The piston of an air cylinder drives a customer's load through this part. Lengths count forward from the seat in the piston on which it bears.
- Piston: aluminium, seat 11.14 mm across, then a 5/16-24 UNF hole; the hole opens 16.6 mm behind the seat in a 90° countersink 9.5 mm across
- The joint must not unscrew in service, and nothing may stand more than 0.2 mm beyond the piston
- Bearing bore 11.15 mm, and a lip seal for 7/16 in; when retracted, the bearing housing ends at 76.2 mm
- Front tip at 101.6 mm, with at least 16 mm of 7/16-20 UNF thread
- The customer must be able to hold it with a 3/8 in wrench
- Loads along the axis: 1,961 N pushing, 1,795 N pulling; side loads go to a separate guide
- Damp air; the seal runs on its surface

A lip seal on damp metal wants a smooth surface that doesn't rust, so the rod is stainless bar ground to 11.1 mm, with its ends turned. I take 304 because the rear end is flared cold.

That end is a 5/16-24 stud behind a flat shoulder, which carries the push. In the pull, the thread relief is the smallest solid section: 6.6 mm across, 34.2 mm², so 1,795 / 34.2 = 52 MPa before tightening. Beyond the thread, a hollow tail with a 0.5 mm wall passes through the piston's hole and is flared to 9 mm in the countersink. It ends 0.1 mm proud and locks the joint.

In front, the full diameter ends at 76.2 mm, level with the housing. A short ramp leads down to 10.9 mm, then come 6 mm of flats, 9.5 mm across, and 19 mm of thread. The smaller diameter leaves room for a thin sleeve that protects the seal during assembly.

CAD program (FreeCAD, mm):

```python
"""Rod. With its hollow tail staked: flared at 45 degrees into the piston's countersink."""

import math
import FreeCAD as App
import Part
from FreeCAD import Vector

INCH = 25.4
ROD_D = 11.1
STROKE = 1 * INCH
LENGTH = 5.5 * INCH  # rear face to retracted tip
EDGE = 0.3  # broken edges
ROD_END_D = 10.9
STUD_D = 5 / 16 * INCH
TUBE_L = 64
SPIGOT_L = 9.5
HEAD_L = 24
FLANGE_L = 5.5
BOSS_L = 6.5
PISTON_L = TUBE_L - 2 * SPIGOT_L - STROKE
SOCKET_L = 3
COUNTERSINK_D = 9.5  # 90 degrees, for the rod's staked end
ROD_THREAD_L = 19
TIP_CHAMFER = 0.8
ROD_RAMP_L = 0.4  # behind the flats, from the thread's diameter up to the rod's
FLATS_AF, FLATS_L = 9.5, 6  # for a 3/8 in wrench
STUD_RELIEF_D, STUD_RELIEF_W = 6.6, 2
TAIL_D, TAIL_BORE = 6.5, 5.5  # a thin hollow tail, which passes the piston's thread
TAIL_FLOOR, DRILL_ANGLE = 0.7, 140  # its bore runs this far into the stud, and ends in the drill's point
STAKE_D = 9  # the tail, flared into the piston's countersink
STUD_L = PISTON_L - SOCKET_L - (COUNTERSINK_D - TAIL_D) / 2
STUD_CHAMFER = (STUD_D - TAIL_D) / 2
CAP_X = -HEAD_L - TUBE_L  # the rear cap's shoulder
REAR_X = CAP_X - FLANGE_L - BOSS_L
TIP_X = REAR_X + LENGTH
PISTON_X = CAP_X + SPIGOT_L  # the piston's rear hub
SHOULDER_X = PISTON_X + PISTON_L - SOCKET_L  # the rod's shoulder
ROD_L = TIP_X - SHOULDER_X
ROD_END_L = ROD_THREAD_L + FLATS_L


def ramp(small_d, large_d, angle):
    """The length of a cone between two diameters, whose side stands at that angle to the axis."""
    return (large_d - small_d) / 2 / math.tan(math.radians(angle))


step = ROD_L - ROD_END_L
floor = TAIL_FLOOR - STUD_L
wall, end = (TAIL_D - TAIL_BORE) / 2, -STUD_L - ramp(TAIL_D, STAKE_D, 45)
across, bend = wall * math.sin(math.radians(45)), wall * math.tan(math.radians(45 / 2))

# Half section of the rod. Origin: the middle of its shoulder.
corners = [
    (floor + ramp(0, TAIL_BORE, DRILL_ANGLE / 2), 0),
    (ROD_L, 0),
    (ROD_L, ROD_END_D / 2 - TIP_CHAMFER),
    (ROD_L - TIP_CHAMFER, ROD_END_D / 2),
    (step, ROD_END_D / 2),
    (step - ROD_RAMP_L, ROD_D / 2),
    (EDGE, ROD_D / 2),
    (0, ROD_D / 2 - EDGE),
    (0, STUD_RELIEF_D / 2),
    (-STUD_RELIEF_W, STUD_RELIEF_D / 2),
    (-STUD_RELIEF_W, STUD_D / 2),
    (-STUD_L + STUD_CHAMFER, STUD_D / 2),
    # the flared tail
    (-STUD_L, TAIL_D / 2),
    (end, STAKE_D / 2),
    (end - across, STAKE_D / 2 - across),
    (-STUD_L - bend, TAIL_BORE / 2),
    (-STUD_L, TAIL_BORE / 2),
    (floor, TAIL_BORE / 2),
]
points = [Vector(x, r, 0) for x, r in corners]
section = Part.Face(Part.makePolygon(points + points[:1]))
rod = section.revolve(Vector(0, 0, 0), Vector(1, 0, 0), 360)

# wrench flats
for y in (FLATS_AF / 2, -FLATS_AF / 2 - ROD_D):
    rod = rod.cut(Part.makeBox(FLATS_L, ROD_D, ROD_D, Vector(step, y, -ROD_D / 2)))

result = rod
Part.show(result)
```
